- White top face of a robot's cargo box; the lid's seal lands on it. 30 a year.
- Datum: centre of the rear edge; f forward, y right.
- Bonded on a frame of 20 mm tubes, 522.5 mm long and 538 wide with its panels.
- A food tub, 450 × 438 mm with 28 mm corners, centred at f 269, passes through by hand. Its flange, 7 mm wider all round, stays 6 mm above the rim.
- A foam dam, 3 mm high, is bonded on the rim round the opening. It reaches from 7 mm outside the tub's outline to 1.2 mm inside it, and so presses on the tub's wall.
- Seal: a 14 mm wide ring, centred 16 mm outside the tub's outline, pressing with 0.04 N/mm. At the sides its middle lies 11.5 mm inside the tubes' inner edges.
- Two stay lugs, 20 mm long and 10 thick, rise from the side tubes' outer edges at f 396 (left) and f 195 (right).
- Hinge screws at f 11.5, y ±179 and ±221 enter threaded inserts whose heads stand 1 mm high; 12 mm shims of 0.5 mm are available.
- Sun and rain.

One unbroken plate gives the seal a surface without joints, so the rim is cut whole from 1.5 mm ASA sheet, which stands up to sun. It is routed, with a cutter of 6 mm at most for the notches' 3 mm corners: under a laser ASA melts and gives off hydrogen cyanide.

- The opening is 454 × 442 mm with 30 mm corners: 2 mm clear of the tub all round, enough to lift it by hand and narrow enough to dam.
- At the sides the seal presses where no tube lies below. The force is 0.04 N/mm at 11.5 mm, which bends the sheet with only about 1.2 MPa, so no extra support is needed.
- At the hinges the screws must not clamp plastic, which creeps and loosens. Holes of 13 mm let the shims lie on the insert heads: 1 + 0.5 mm equals the sheet's thickness, and the hinge bears on metal.
- Notches 26 mm wide, open at the sides, go round the stay lugs and leave room for their welds. Sealant fills them.

The model, in FreeCAD:

```python
"""Rim. Its origin lies on the underside at f 262; x points to the rear (f = 262 - x), y to the right and z up.

The x values among the constants are the robot's own, with the rim's rear edge at TAIL.
"""

import math
import FreeCAD as App
import Part
from FreeCAD import Vector

TUBE = 20
SHEET = 1.5
BULKHEAD, TAIL, BODY_HALF, RIM_TOP = -235, 289, 269, 549  # outer faces of the box
TRAY_PLAY = 1
TRAY_INSIDE = BODY_HALF - SHEET
FRAME_FRONT = BULKHEAD + SHEET
FRAME_REAR = TAIL - SHEET
FRAME_HALF = TRAY_INSIDE - TRAY_PLAY
FRAME_MID = (FRAME_FRONT + FRAME_REAR) / 2
POST_XS = (FRAME_FRONT + TUBE / 2, FRAME_REAR - TUBE / 2)
SILL_L = FRAME_REAR - FRAME_FRONT
TUB_X = 20  # the middle of tub and cargo floor
RIVET_NUT = {4: (6, 9, 1, 11, 4.5), 5: (7, 10, 1, 13, 5.5)}  # hole, head, its height, length, thread
SHIM = (4.3, 12, 0.5)  # on a rivet nut's head it fills a plastic panel, so that the screw clamps metal
SHIM_HOLE = SHIM[1] + 1
TUB = (450, 438, 28)
TUB_PLAY = 2
OPENING = (TUB[0] + 2 * TUB_PLAY, TUB[1] + 2 * TUB_PLAY, TUB[2] + TUB_PLAY)
LID_SEAL_FITTED = 11
HINGE_X, HINGE_Y = 314, 200  # the hinges' pin, and the middle of each hinge to either side
HINGE_T = 2
HINGE_PIN = 4
HINGE_R = HINGE_PIN / 2 + HINGE_T
HINGE_Z = RIM_TOP + HINGE_R
HINGE_FIXED_YS = [side * HINGE_Y + y for side in (-1, 1) for y in (-21, 21)]
LID_UNDER, LID_PANEL = RIM_TOP + LID_SEAL_FITTED, RIVET_NUT[4][2]  # the panel lies flush with the heads of the rivet nuts
LID_OPEN = 100
LID_RAIL_W = 30
LID_RAIL_X = 293
LID_RAIL_FRONT = LID_RAIL_X - LID_RAIL_W / 2
LID_FRAME_FOOT = LID_UNDER + LID_PANEL
LID_FRAME_Z = LID_FRAME_FOOT + TUBE / 2
STAY_L = 265
STAY_RESERVE = 8
STAY_Y = 252
CHECK_L = 480
LUG_T = 10
STAY_FRAME_Z = RIM_TOP + 13
STAY_ARM = Vector(LID_RAIL_FRONT - TUBE / 2 - HINGE_X, 0, 27)  # the pivots on the lid, from the hinge
CHECK_ARM = Vector(-140, 0, LID_FRAME_Z - HINGE_Z)


def stay_pivots(arm, y, length):
    """On the lid and on the frame, for a stay that is so long when the lid is open."""
    hinge = Vector(HINGE_X, y, HINGE_Z)
    raised = hinge + App.Rotation(Vector(0, 1, 0), LID_OPEN).multVec(arm)
    return hinge + arm, Vector(round(raised.x - math.sqrt(length**2 - (raised.z - STAY_FRAME_Z) ** 2) + 0.05, 1), y, STAY_FRAME_Z)


STAY_FRAME = stay_pivots(STAY_ARM, STAY_Y, STAY_L - STAY_RESERVE)[1]
CHECK_FRAME = stay_pivots(CHECK_ARM, -STAY_Y, CHECK_L)[1]
LUG_Y = FRAME_HALF - LUG_T  # the face that carries the bush


def rounded_plate(x, y, length, width, radius):
    """A plate as thick as the sheet, centred on x and y, with rounded corners."""
    plate = Part.makeBox(length, width, SHEET, Vector(x - length / 2, y - width / 2, 0))
    corners = [e for e in plate.Edges if e.BoundBox.ZLength > SHEET / 2]
    return plate.makeFillet(radius, corners)


def holes(d, spots):
    """Cylinders for round holes through the sheet."""
    return [Part.makeCylinder(d / 2, SHEET, Vector(x, y, 0)) for x, y in spots]


rim = rounded_plate(SHEET / 2, 0, SILL_L + SHEET, 2 * BODY_HALF, 2)
cutters = [rounded_plate(TUB_X - FRAME_MID, 0, *OPENING)]
for pivot in (CHECK_FRAME, STAY_FRAME):
    # round the stays' lugs and their welds, filled with sealant
    cutters.append(rounded_plate(pivot.x - FRAME_MID, math.copysign(LUG_Y - 3 + TUBE, pivot.y), TUBE + 6, 2 * TUBE, 3))
cutters += holes(SHIM_HOLE, [(POST_XS[1] - FRAME_MID, y) for y in HINGE_FIXED_YS])
rim = rim.cut(cutters)

result = rim
Part.show(result)
```
